Two steel bosses have to stand off a flat plate so that a pair of parallel links can pivot on them. Ribs carry the bosses, two to a bracket, and we need 160 ribs a year.

From the plate's face and middle: the plate is 320 x 160 x 12, and the boss axes are 40 mm above it, 117.5 mm either side of the middle. Bosses are 42 mm in diameter and 74 long. The ribs' middle planes are 44 mm apart. Each link pushes or pulls its boss with up to 5 kN. With the load out to one side, the links also twist the bracket with 830 N m about the line square to the plate. Everything gets welded and painted. Our tumbler, which breaks cut edges, takes flat parts up to 300 mm.

A flat profile with two round seats is laser work, in S355 because it is welded to both plate and bosses.

The twist reaches the ribs as a couple, 830 N m / 0.044 m = 19 kN along each. I therefore run the foot over nearly the whole plate: 300 x 6 mm gives about 10 MPa of shear. At 300 mm it still fits the tumbler, and leaves 10 mm of plate free at each end.

Saddles of 21 mm radius match the bosses. They set both the height and the 235 mm spacing before welding, and give a long curved seam. Between the bosses the rib rises to 36 mm, which ties one to the other. Outside them it drops to 26 mm, enough to wrap the lower part of each boss.

The model, in FreeCAD:

```python
"""Pivot rib."""

import FreeCAD as App
import Part
from FreeCAD import Vector

LINK_GAP = 235
PIVOT_RISE = 40
RIB_T = 6
RIB_L = 300
RIB_END = 26
BOSS_D = 42

points = [
    Vector(-RIB_L / 2, 0, 0),
    Vector(RIB_L / 2, 0, 0),
    Vector(RIB_L / 2, RIB_END, 0),
    Vector(LINK_GAP / 2, RIB_END, 0),
    Vector(LINK_GAP / 2, PIVOT_RISE - 4, 0),
    Vector(-LINK_GAP / 2, PIVOT_RISE - 4, 0),
    Vector(-LINK_GAP / 2, RIB_END, 0),
    Vector(-RIB_L / 2, RIB_END, 0),
]
rib = Part.Face(Part.makePolygon(points + points[:1])).extrude(Vector(0, 0, RIB_T))
for x in (-LINK_GAP / 2, LINK_GAP / 2):
    rib = rib.cut(Part.makeCylinder(BOSS_D / 2, RIB_T, Vector(x, PIVOT_RISE, 0)))  # saddles for the bosses

result = rib
Part.show(result)
```
